We need the top deck of a small tiltrotor's body, 30 a year. Positions in mm from the arm axis on the centre line, x forward.

M3 screws from above hold it to: arm blocks (−15.5,±43.5), (27,±43.5), (±15.5,±106.5); posts (84,±62), (40,±98), (−40,±102), (−170,±64); nose (92,±7); stern (−205,±30.5); boom clamp (−143.5,±14), (−203.5,±14).

Screwed from below: cover posts, M3, (0,±96), (−212,0); inertial unit, M2.5, (−160,±15). M3 threads in the deck itself: LiDAR pedestal (−19,±29); controller tray (−109,±39.5), (−39,±39.5). A key must reach the boom's screws at (−133,±14) and (−193,±14).

A 92 x 62 mm circuit board, centred at (−78,0), has to lift out through the deck in service. At full thrust the arms squeeze the deck across with 445 N near x 0. It flies in dry weather, and the blades sweep beyond y ±140.

The board decides the largest opening: a hatch of 96 x 68 mm, which leaves 2 mm at each end and 3 mm at each side. The other windows save weight, but I keep two bars across the body beside the arm line, 22 mm (18 mm further out) and 16 mm wide. Less one 4.2 mm nut hole they have 41 mm² in 1.2 mm sheet, so 445 N makes 11 MPa even if the rest of the deck takes nothing. Sheet this thin buckles long before it yields: over the 87 mm between the inner arm blocks' screws, the two bars carry about 510 N if their ends are hinged and 2000 N if they are clamped. They lie flat on the blocks and run on past them, which is nearer to clamped, so they hold.

The sheet is 7075-T6, laser-cut, which puts the outline, windows and all holes in one operation. At 1.2 mm it holds clinch nuts for the pedestal and tray, of the hardened stainless kind, since ordinary ones don't bite into sheet this hard; threads cut in it would have little over two turns. Screw holes are 3.4 mm for M3 and 2.9 mm for M2.5, and 5 mm holes let the key through to the boom's screws.

Edges are broken 0.3 mm on both faces, since hands and leads go through the hatch, but not at the six 4.2 mm nut holes, whose rims must grip the nuts. Then it is anodised, and the nuts are pressed in last.

The part in build123d (millimetres):

```python
"""Upper plate. Its underside is z = 0, 23 above the arm axis."""

import math
from functools import cache
from build123d import *

PLATE_T, FRAME_GAP = 1.2, 46
INSIDE = FRAME_GAP / 2
DECK = INSIDE + PLATE_T
NOSE_X, NOSE_R, HALF_WIDTH, HIP_X, HIP_R, STERN_X, STERN_HALF, STERN_R = 100, 48, 112, -35, 150, -228, 54, 8
NOSE_POST = (84, 62)
NOSE_SCREW = (92, 7)
SIDE_POST = (40, 98)
POSTS = [NOSE_POST, (-40, 102), (-170, 64)]
STERN_SCREW = (-205, 30.5)
HATCH = (-126, -30, 0, 34, 34)  # passes the power board
UPPER_WINDOWS = [HATCH, (-8, 19, 0, 37, 37), (35, 84, 0, 36, 36), (-126, -26, 45, 73, 98), (-199, -137, 23, 50, 64), (-8, 19, 53, 88, 88), (35, 76, 54, 90, 90)]
WINDOW_R = 5
M25_CLEAR = 2.9
M3_CLEAR = 3.4
COVER_POSTS = [(0, 96), (0, -96), (-212, 0)]
IMU_X, IMU_SCREWS = -160, 30
BLOCK_T = 7
BLOCK_SCREW_X = 15.5
DRIVE_SCREW_X = 27
INNER_BLOCK_Y, OUTER_BLOCK_Y = 40, 110  # inboard face of the inner arm blocks, outboard face of the outer ones
CLAMP_X = (-133, -193)
CLAMP_BOLT_Y = 14
PILLAR_X = -143.5
LEG_ROOTS = [(-2, 52, 45), (-2, -52, -45), (-191, 0, 180)]  # x, y, heading
LEG_TOE = (12.5, 14)
LEG_HEEL = (-25, 6)
PILOT_X = -74
PILOT_TRAY_GRID = (70, 79)
PEDESTAL_NUT = (-19, 29)
SUB = Mode.SUBTRACT


def span(width, middle=0.0):
    return middle - width / 2, middle + width / 2


def both(points):
    """Points of the left side and their twins on the right."""
    return [(x, s * y) for x, y in points for s in (1, -1)]


def corners(size, middle=(0, 0)):
    return [(middle[0] + i * size[0] / 2, middle[1] + k * size[1] / 2) for i in (1, -1) for k in (1, -1)]


def rounded(points):
    """A sketch from (x, y, radius) corners."""
    with BuildSketch() as outline:
        Polygon(*[p[:2] for p in points], align=None)
        for x, y, r in points:
            if r:
                fillet(outline.vertices().sort_by_distance((x, y, 0))[0], r)
    return outline.sketch


def mirrored(half):
    """Corners of one side, closed by their twins on the other."""
    return half + [(x, -y, r) for x, y, r in reversed(half)]


FLANK = math.atan2(HALF_WIDTH - STERN_HALF, HIP_X - STERN_X)


def flank(x, inset=0.0):
    """Half the body's width on the straight rear flank."""
    return STERN_HALF + (x - STERN_X) * math.tan(FLANK) - inset / math.cos(FLANK)


@cache
def plan(inset=0.0, stern=STERN_X, nose=NOSE_R):
    """The body's outline seen from above."""
    half = [(NOSE_X - inset, HALF_WIDTH - inset, nose - inset), (HIP_X + inset * math.tan(FLANK / 2), HALF_WIDTH - inset, HIP_R - inset), (stern + inset, flank(stern + inset, inset), max(STERN_R - inset, 1))]
    return rounded(mirrored(half))


DRIVE_Y = INNER_BLOCK_Y + BLOCK_T / 2
BLOCK_SCREWS = both([(-BLOCK_SCREW_X, DRIVE_Y), (DRIVE_SCREW_X, DRIVE_Y), *[(x, OUTER_BLOCK_Y - BLOCK_T / 2) for x in span(2 * BLOCK_SCREW_X)]])
CLAMP_SCREWS = both([(x, CLAMP_BOLT_Y) for x in CLAMP_X])
PILOT_TRAY_HOLES = corners(PILOT_TRAY_GRID, (PILOT_X, 0))
LEG_SCREWS = both([LEG_HEEL, LEG_TOE])
LEG_PLACES = [Pos(x, y, -DECK) * Rot(0, 0, heading) for x, y, heading in LEG_ROOTS]
*LEG_HOLES, TOE_RIGHT, TOE_LEFT = [tuple((at * Pos(x, y)).position)[:2] for at in LEG_PLACES for x, y in LEG_SCREWS]
PILLARS = both([(PILLAR_X, CLAMP_BOLT_Y)]) + [TOE_LEFT, TOE_RIGHT]  # the rear leg's toes are screwed into the boom clamp
IMU_HOLES = both([(IMU_X, IMU_SCREWS / 2)])
FRAME_HOLES = BLOCK_SCREWS + both(POSTS + [SIDE_POST, NOSE_SCREW, STERN_SCREW]) + PILLARS
PRESS_NUT_HOLE = 4.2
KEY_HOLE = 5
UPPER_HOLES = {M3_CLEAR: FRAME_HOLES + COVER_POSTS, M25_CLEAR: IMU_HOLES, PRESS_NUT_HOLE: PILOT_TRAY_HOLES + both([PEDESTAL_NUT]), KEY_HOLE: CLAMP_SCREWS}


def frame_plate(outline, holes, windows):
    with BuildPart() as plate:
        with BuildSketch():
            add(outline)
            for x0, x1, inner, y0, y1 in windows:
                outer = [(x1, y1, WINDOW_R), (x0, y0, WINDOW_R)]
                window = rounded(outer + [(x0, inner, WINDOW_R), (x1, inner, WINDOW_R)] if inner else mirrored(outer))
                add([window, window.rotate(Axis.X, 180)], mode=SUB)
        extrude(amount=PLATE_T)
        for d, points in holes.items():
            with Locations(*points):
                Hole(d / 2)
    return plate.part


@cache
def make_upper_plate():
    return frame_plate(plan(), UPPER_HOLES, UPPER_WINDOWS)


result = make_upper_plate()
```
